A helium pump hangs inside a welded steel capsule, and three identical pieces must fix its cylinder to the wall for good.

- Cylinder: grey iron, outside radius 65.98, finished to a few hundredths before this step. It has radial holes of 10 mm H7 (10.000 to 10.015) whose floors lie at radius 57.
- Capsule: mild steel, outside radius 70, wall 4, with an 11 mm hole in line with each of those.
- Places: at the cylinder's mid-height, at 20°, 110° and 230° from its vane.
- Load on all three together: 7 kg of pump and rotor, and motor torque of up to 13 N m, reversing with every start and stop. No play may develop.
- The capsule holds up to 26 bar of helium, and each hole must end up tight.
- Fitted from outside, once the pump is in place.
- 900 a year.

Grey iron cracks easily when welded, and heat would spoil a finished cylinder. Each peg therefore grips the iron cold and offers mild steel to the weld. S235 welds readily to the capsule, and the plain round shape is turned from bar.

The shank is 10.025 at most and 10.016 at least, a press fit of 0.001 to 0.025 in the iron, so reversing torque finds no play. It is 12 long: 4 pass the capsule's wall and 8 sit in the cylinder. It ends 1 mm before the hole's floor, so the head always lands on the capsule first. A short taper at the tip starts it straight.

The head is 15 across and 2 thick. It covers the 11 mm hole by 2 mm all round, and its rim takes the weld that both holds and seals. The flat head touches the round wall only above and below the hole, so gas gets under it as far as the weld, and pushes on it with 460 N (2.6 × 177 mm²). The torque adds only 66 N a peg (13 N m / 0.066 m / 3), so strength doesn't decide the size.

The model, in build123d:

```python
"""Pump peg. Its tip is at z = 0, which lies at radius 58 in the cylinder; z points outward, to the head."""

from build123d import *

PEG_D = 10
PEG_L = 12
PEG_HEAD = (15, 2)
PEG_PRESS = 0.025


def turned(*corners, mode=Mode.ADD):
    """A section given as diameter, height, revolved about z."""
    with BuildSketch(Plane.XZ, mode=Mode.PRIVATE) as section:
        Polygon(*[(d / 2, z) for d, z in corners], align=None)
    revolve(section.sketch, Axis.Z, mode=mode)


def peg_outside():
    d, (head, height) = PEG_D + PEG_PRESS, PEG_HEAD
    return [(d - 1, 0), (d, 1), (d, PEG_L), (head, PEG_L), (head, PEG_L + height)]


with BuildPart() as peg:
    turned((0, 0), *peg_outside(), (0, PEG_L + PEG_HEAD[1]))

result = peg.part
```
